A safety scanner hangs at the left rear corner of a driverless stacker, and people will step on it. Design the guard above it.

Measure x back from the load axle, y outward from the truck's centre plane and z from the floor. The guard hangs on the steel chassis. The chassis's outer face runs back along y 458, turns in round a 100 mm radius at the corner x 1,176, y 458, and goes on straight to x 1,256, y 250. The chassis wall there reaches up to z 294. A side beam ends at x 990.

The scanner's axis is at x 1,309, y 468. Its housing, about 85 mm square and turned 45°, ends at z 212. The steel post behind it ends at z 216 and may take load. The laser beam leaves between z 88 and 130 and must stay free. The scanner's lead comes out of the slanting wall through a 14 mm hole at y 375, z 202. Keep inside the bumper, x 1,423 and y 565. Allow for a foot with 1,000 N. We build 200 a year, indoors.

The guard has to overhang the chassis by more than 150 mm, yet stay thin and clear of the beam. I laser-cut it from 4 mm S355 and give it one bend.

Its underside lies at z 217. That is 5 mm above the scanner and 1 mm above the post, so under a foot the sheet sinks onto the post and not onto the scanner.

The inner edge follows the chassis, including the 100 mm radius, and leaves no gap to fill with weld. It runs forward to x 1,030, which lengthens the weld and stays 40 mm clear of the side beam.

The inner corner is bent down by 16° along a line square to the slanting wall. This flap is 92 mm wide at the wall, where the overhang bends most, and narrows toward its tip 168 mm out. It makes the sheet deeper there without more thickness. Its lowest edge stays well above the beam. The bend's inside radius is 8 mm, twice the thickness. At its tip the flap is still 25 mm wide. A tip of 8 mm would not reach the shoulder of a 32 mm die, the usual one for 4 mm sheet, which lies 16 mm from the bend, and the last stretch would not bend true. The outer corner is rounded by 70 mm.

The part in OpenSCAD (millimetres):

```openscad
// Scanner guard for the left side, which lies at negative y here.

$fn = 192;
eps = 0.01;

SIDE_IN = 443;
SIDE_T = 15;
SIDE_OUT = SIDE_IN + SIDE_T;
SKIRT_REAR = 1256;
SKIRT_CREASE = 250;
SKIRT_ANGLE = 21;
SKIRT_R = 100;
GUARD_FRONT = 1030;
GUARD_LOW = 217;
// the guard's inner corner is bent down, square to the slanting wall
GUARD_SHEET = 4;
FLAP_Y = 372;
FLAP_LENGTH = [168, 92];
FLAP_ANGLE = 16;
FLAP_R = 8;

along = FLAP_LENGTH[0];
down = FLAP_LENGTH[1];

function unit(v) = v / norm(v);

// The points of one corner p (u, v) or (u, v, radius) between its neighbours.
function corner_points(before, p, after) =
    let (point = [p[0], p[1]])
    len(p) < 3 ? [point] :
    let (
        r = p[2],
        a = unit([before[0], before[1]] - point),
        b = unit([after[0], after[1]] - point),
        half = acos(a * b) / 2,
        inward = unit(a + b),
        centre = point + inward * r / sin(half),
        middle = atan2(-inward[1], -inward[0]),
        turn = (180 - 2 * half) * (a[1] * b[0] - a[0] * b[1] > 0 ? 1 : -1),
        steps = ceil(abs(turn) * $fn / 360)
    )
    [for (i = [0 : steps])
        let (t = middle + turn * (i / steps - 0.5))
        centre + r * [cos(t), sin(t)]];

// A closed outline through corners (u, v) or (u, v, radius).
function rounded(corners) =
    let (n = len(corners))
    [for (k = [0 : n - 1])
        each corner_points(corners[(k + n - 1) % n], corners[k], corners[(k + 1) % n])];

// The plan of the chassis's outer face, at a given y on its slanting wall.
function skirt_x(y) = SKIRT_REAR - (y - SKIRT_CREASE) * tan(SKIRT_ANGLE);

SKIRT_OUT = [cos(SKIRT_ANGLE), sin(SKIRT_ANGLE)];
FLAP_ROOT = [skirt_x(FLAP_Y), FLAP_Y];
tip = FLAP_ROOT + SKIRT_OUT * along;

module plate() {
    translate([0, 0, GUARD_LOW])
        linear_extrude(GUARD_SHEET)
            polygon(rounded([
                [GUARD_FRONT, 512, 10],
                [tip[0], 520, 70],
                tip,
                FLAP_ROOT,
                [skirt_x(SIDE_OUT), SIDE_OUT, SKIRT_R],
                [GUARD_FRONT, SIDE_OUT]
            ]));
}

// One face of the bent sheet, running slightly into the plate and the flap.
function bend_line(r, steps = 8) = concat(
    [[eps, r]],
    [for (i = [0 : steps])
        let (t = FLAP_ANGLE * i / steps)
        r * [-sin(t), cos(t)]],
    [r * [-sin(FLAP_ANGLE), cos(FLAP_ANGLE)] - eps * [cos(FLAP_ANGLE), sin(FLAP_ANGLE)]]
);

// The bend about the x axis.
module bend() {
    inner = bend_line(FLAP_R);
    outer = bend_line(FLAP_R + GUARD_SHEET);
    rotate([90, 0, 90])
        linear_extrude(along)
            polygon(concat(outer, [for (i = [len(inner) - 1 : -1 : 0]) inner[i]]));
}

module flap() {
    rotate([FLAP_ANGLE, 0, 0])
        translate([0, 0, FLAP_R])
            linear_extrude(GUARD_SHEET)
                polygon(rounded([
                    [0, 0],
                    [along, 0],
                    [along, -25],
                    [70, -32, 110],
                    [32, -down, 5],
                    [0, -down]
                ]));  // the tip reaches past the die's shoulder, 16 from the bend
}

mirror([0, 1, 0])
    union() {
        plate();
        translate([FLAP_ROOT[0], FLAP_ROOT[1], GUARD_LOW - FLAP_R])
            rotate([0, 0, SKIRT_ANGLE]) {
                bend();
                flap();
            }
    }
```
